An overhead gait trainer stands on two portals. This part ties a post of one portal to the matching post of the other, above the patients' heads.

- The posts are 50 mm square, with their axes 1,900 mm apart.
- At each post, two flat joint plates face each other 50 mm apart. Their tongues are 40 mm high and reach 80 mm from the post's axis.
- One M10 bolt crosses both tongues 55 mm from the post's axis, at mid height. A loose sleeve, 16 mm outside and 49.8 mm long, surrounds it.
- A patient falling against the end of the track puts up to 600 N along the part, either way.
- It must not sag visibly under its own weight.
- Used indoors and wiped with disinfectant.
- 120 a year.

The joint plates stand 50 mm apart, so a 50 mm square tube lies flat against both without packing. S355 with a 3 mm wall is ample: 600 N over about 550 mm² is 1 MPa, and the tube sags under 0.2 mm by its own weight.

The length is 1,900 − 50 = 1,850 mm, so each end meets its post's face. The bolt then falls 30 mm from the end. I drill 16.5 mm through both side walls there, which passes the 16 mm sleeve. The sleeve carries the bolt's clamping force, so the thin walls do not cave in. The holes sit at mid height and leave the top and bottom walls whole, where bending stress is highest.

Sawing to length and drilling both ends in one jig fixes the distance between the bolts. Powder coating gives a surface that can be wiped. The 5 mm corners come with the tube.

CAD program (FreeCAD, mm):

```python
"""Beam."""

import FreeCAD as App
import Part
from FreeCAD import Vector

TUBE, TUBE_R = 50, 5
TUBE_WALL = 3
POST_Y = 950
BEAM_END_BOLT = 55
CRUSH_HOLE = 16.5


def rounded_bar(width, height, length, radius):
    bar = Part.makeBox(width, length, height, Vector(-width / 2, -length / 2, -height / 2))
    long_edges = [e for e in bar.Edges if abs(e.Length - length) < 1e-6]
    return bar.makeFillet(radius, long_edges)


def tube(width, height, wall, radius, length):
    outer = rounded_bar(width, height, length, radius)
    inner = rounded_bar(width - 2 * wall, height - 2 * wall, length + 2, radius - wall)
    return outer.cut(inner)


beam = tube(TUBE, TUBE, TUBE_WALL, TUBE_R, 2 * (POST_Y - TUBE / 2))
holes = [
    Part.makeCylinder(CRUSH_HOLE / 2, 2 * TUBE, Vector(-TUBE, y, 0), Vector(1, 0, 0))
    for y in (-(POST_Y - BEAM_END_BOLT), POST_Y - BEAM_END_BOLT)
]
beam = beam.cut(holes)

result = beam
Part.show(result)
```
